Base of a desktop pen plotter; the page lies on it. Datum: plan centre, top face; millimetres. Dry office, 50 N hand load, 2,000 a year.

- Uprights 20 × 3 pass through at y ±183 to ±186, stopped at x −111 and 121.
- Motors on top, shafts down, (−135, ±176.2): pilot 22, M3 on 31 square. Lead grommets 14: (−135, ±118).
- Idler screws M5: (147 ± 1.5, ±176.2).
- Rails below along x, 320.6 long plus 1 shim: y ±144, axis 12.4 down, M5 each end; they settle against ribs at x 45 and 150.
- M3 standoffs: (−149 and −85, ±57), (−142, 89.5).
- Left side, (y, depth): jack 10 (−38, 14.1); USB 13.5 × 12.5 (2, 13.1); switch 19.2 × 13 (−86, 14); grommet 14 (80, 14).
- Clip rivets 3: (16 and 82, 158).
- Corner feet: coils, bore 12.5, top face 46 above desk.
- Half a book hangs over the right edge, from y −112 to 150.

A die for a 324 × 395 mm pan would not pay at 2,000 a year, so the bed is laser-cut from 1.2 mm DC01 and folded. The 24 mm flanges stiffen the edges, hold the rail ends and hide the rails, whose undersides lie 22.4 mm down.

The slots are 8 mm wide and end at the required stops. The rail holes are 6 mm for M5 screws, so the rails can settle against the ribs before they are tightened. The outer motor holes come within 1.4 mm of the bend and would distort, so they are drilled after folding.

At each open corner both flanges run on as tongues 11 mm long. They measure 13.0 mm across their outer edges, 0.5 mm more than the coil's bore, so the feet grip without screws. The right flange is cut back to a 9 mm lip over 254 mm, where most of the book hangs; the book's last 23 mm, from y 127 to 150, pass outside the full flange, about 1.5 mm clear of it. Long cut edges are broken by 0.2 mm for the powder coat.

The part in CadQuery (millimetres):

```python
"""Bed. The origin is on the desk below the plan centre, 46 under the brief's datum, the top face; z points up."""

import cadquery as cq

BED_W, BED_L, BED_TOP = 324, 395, 46
BED_T = 1.2  # sheet
BED_R = 1.5  # inside radius of its bends
BED_EDGE = 0.2  # brushed off the cut edges of bed and ribs
FLANGE = 24
LIP, LIP_Y, LIP_R = 9, 127, 7  # the right flange is cut back to a lip, for the hanging half of a book
SLOT_X, SLOT_Y, SLOT_W = (-111, 121), 183, 8
LEG_W, LEG_L, LEG_LEAD = 9.2, 11, 1.5  # at each corner both flanges run on as tongues, and the foot is twisted onto them
CORNER_GAP = 0.5
CLINCH_M3 = 4.2  # hole for a self-clinching standoff
PROFILE = 20
M3 = 3.4
M5 = 5.3
MOTOR_P = 31
PILOT_HOLE = 22.3
RAIL_Y, RAIL_Z = 144, BED_TOP - 2 * BED_T - PROFILE / 2  # the rails lie against the ribs, which set their height and roll
RAIL_HOLE = 6
Y_MOTOR_X, IDLER_X, BELT_Y = -135, 147, 176.2
IDLER_SLOT = 3  # travel that tightens the belt
CLIP_AT = (49, 158)
CLIP_RIVETS = 66
RIVET_D = 3
BOARD_W = 80
BOARD_L = 130
BOARD_T = 1.6
BOARD_INSET = 8
BOARD_X = -117
STANDOFF = 6
BOARD_Z = BED_TOP - STANDOFF
JACK_Y, JACK_RISE, JACK_HOLE = -38, 6.5, 10
USB_Y, USB_RISE, USB_HOLE = 2, 5.5, (13.5, 12.5)
ROCKER_Y = -86
ROCKER_HOLE = (19.2, 13)
PANEL_Z = 32
LOOP_Y, LEAD_Y = 80, 118
GROMMET_HOLE = 14
LOOP_CLIP_X = -142
P_CLIP_EYE = (-9.5, 4.5)
SIDES = (-1, 1)  # near, far
MOTOR_HOLES = [(a * MOTOR_P / 2, b * MOTOR_P / 2) for a in SIDES for b in SIDES]
Y_MOTOR_HOLES = [(Y_MOTOR_X + a, s * (BELT_Y + b)) for s in SIDES for a, b in MOTOR_HOLES]
BOARD_HOLES = [(a * (BOARD_W / 2 - BOARD_INSET), b * (BOARD_L / 2 - BOARD_INSET)) for a in SIDES for b in SIDES]
RIVETS = [(CLIP_AT[0] + a * CLIP_RIVETS / 2, CLIP_AT[1]) for a in SIDES]
STANDOFFS = [*[(BOARD_X + x, y) for x, y in BOARD_HOLES], (LOOP_CLIP_X, LOOP_Y - P_CLIP_EYE[0])]


def bed_slots():
    """What is cut out of the bed's top before it is folded."""
    return (
        cq.Workplane("XY", origin=(0, 0, BED_TOP))
        .pushPoints([(sum(SLOT_X) / 2, s * SLOT_Y) for s in SIDES])
        .rect(SLOT_X[1] - SLOT_X[0], SLOT_W)
        .extrude(-BED_T)
        .edges("|Z")
        .fillet(0.8)
        .pushPoints([(Y_MOTOR_X, s * BELT_Y) for s in SIDES])
        .circle(PILOT_HOLE / 2)  # NEMA 17 pilot
        .pushPoints([(IDLER_X, s * BELT_Y) for s in SIDES])
        .slot2D(IDLER_SLOT + M5, M5)
        .pushPoints([(Y_MOTOR_X, s * LEAD_Y) for s in SIDES])
        .circle(GROMMET_HOLE / 2)
        .pushPoints(RIVETS)
        .circle(RIVET_D / 2 + 0.05)
        .extrude(-BED_T)
    )


def bed_ports():
    """The openings of the left flange, over y and z."""
    return (
        cq.Workplane("YZ", origin=(-BED_W / 2, 0, 0))
        .pushPoints([(USB_Y, BOARD_Z - BOARD_T - USB_RISE)])
        .rect(*USB_HOLE)  # USB type B
        .extrude(BED_T)
        .edges("|X")
        .fillet(0.8)
        .pushPoints([(JACK_Y, BOARD_Z - BOARD_T - JACK_RISE)])
        .circle(JACK_HOLE / 2)  # DC plug 5.5 x 2.1
        .pushPoints([(ROCKER_Y, PANEL_Z)])
        .rect(*ROCKER_HOLE)
        .pushPoints([(LOOP_Y, PANEL_Z)])
        .circle(GROMMET_HOLE / 2)
        .extrude(BED_T)
    )


def channel(plane, width, end):
    """The bed's section, the top and two flanges, run out to end both ways."""
    side, low = width / 2, BED_TOP - FLANGE
    return (
        cq.Workplane(plane)
        .moveTo(-side, low)
        .vLineTo(BED_TOP - bend)
        .tangentArcPoint((bend, bend))
        .hLineTo(side - bend)
        .tangentArcPoint((bend, -bend))
        .vLineTo(low)
        .hLine(-BED_T)
        .vLineTo(BED_TOP - bend)
        .tangentArcPoint((-BED_R, BED_R))
        .hLineTo(bend - side)
        .tangentArcPoint((-BED_R, -BED_R))
        .vLineTo(low)
        .close()
        .extrude(end, both=True)
    )


def tongues(plane, away, corner, edge):
    """Under both ends of two opposite flanges; corner: where the bed ends; edge: where the flange does."""
    top, inner = BED_TOP - FLANGE, corner - LEG_W
    return (
        cq.Workplane(plane)
        .workplane(offset=away - BED_T)
        .polyline([(inner, top), (inner, top - LEG_L + LEG_LEAD), (inner + LEG_LEAD, top - LEG_L), (edge, top - LEG_L), (edge, top)])
        .close()
        .extrude(BED_T)
        .mirror("YZ", union=True)
        .mirror("XZ", union=True)
    )


FRONT_END, SIDE_END = BED_W / 2 - BED_T - CORNER_GAP, BED_L / 2 - BED_R - BED_T  # of the flanges; the corners stay open


def is_cut(face):
    """Whether a face is a cut edge of the sheet: it is no wider than the sheet is thick."""
    return 2 * face.Area() < BED_T * sum(e.Length() for e in face.Edges())


def is_brushed(edge):
    """Whether an edge of a cut face is brushed: the long ones, but not where the side flanges join the top."""
    center = edge.Center()
    at_join = abs(abs(center.x) - (BED_W / 2 - bend)) < 0.01
    # the feet cover the tongues, and other pieces the round holes
    return edge.Length() > 4 * BED_T and center.z > BED_TOP - FLANGE - 1 and not edge.IsClosed() and not at_join


def brush(sheet):
    """The sheet with its cut edges chamfered on both faces."""
    return sheet.faces().filter(is_cut).edges().filter(is_brushed).chamfer(BED_EDGE)


def book_notch():
    """What the right flange loses, over y and z."""
    low, high, out = BED_TOP - FLANGE, BED_TOP - LIP, LIP_Y + 2 * LIP_R
    outer, inner = LIP_R - 2, LIP_R + 2
    return (
        cq.Workplane("YZ", origin=(BED_W / 2, 0, 0))
        .moveTo(out, low - 1)
        .vLineTo(low)
        .hLineTo(LIP_Y + outer)
        .tangentArcPoint((-outer, outer))
        .vLineTo(high - inner)
        .tangentArcPoint((-inner, inner))
        .hLineTo(inner - LIP_Y)
        .tangentArcPoint((-inner, -inner))
        .vLineTo(low + outer)
        .tangentArcPoint((-outer, -outer))
        .hLineTo(-out)
        .vLineTo(low - 1)
        .close()
        .extrude(-BED_T)
    )


bend = BED_R + BED_T

# corner reliefs
reliefs = (
    cq.Workplane("XY", origin=(0, 0, BED_TOP))
    .pushPoints([(a * BED_W / 2, 0) for a in SIDES])
    .box(2 * bend, BED_L, 2 * bend)
)

# the top with the front and back flanges
top = (
    channel("YZ", BED_L, FRONT_END)
    .cut(reliefs)
    .union(tongues("XZ", BED_L / 2, BED_W / 2, FRONT_END))
    .cut(bed_slots())
)

# the side flanges, with their bends
between = cq.Workplane("XY", origin=(0, 0, BED_TOP)).box(BED_W - 2 * bend, BED_L, 2 * BED_TOP)
rail_holes = (
    cq.Workplane("YZ")
    .pushPoints([(s * RAIL_Y, RAIL_Z) for s in SIDES])
    .circle(RAIL_HOLE / 2)
    .extrude(BED_W / 2, both=True)
)
side_flanges = (
    channel("XZ", BED_W, SIDE_END)
    .cut(between)
    .union(tongues("YZ", BED_W / 2, BED_L / 2, SIDE_END))
    .cut(book_notch())
    .cut(bed_ports())
    .cut(rail_holes)
)

bed = brush(top).union(brush(side_flanges))

bed = (
    bed.copyWorkplane(cq.Workplane("XY", origin=(0, 0, BED_TOP)))
    .pushPoints(Y_MOTOR_HOLES)
    .circle(M3 / 2)
    .pushPoints(STANDOFFS)
    .circle(CLINCH_M3 / 2)
    .cutBlind(-BED_T)
)

result = bed
```
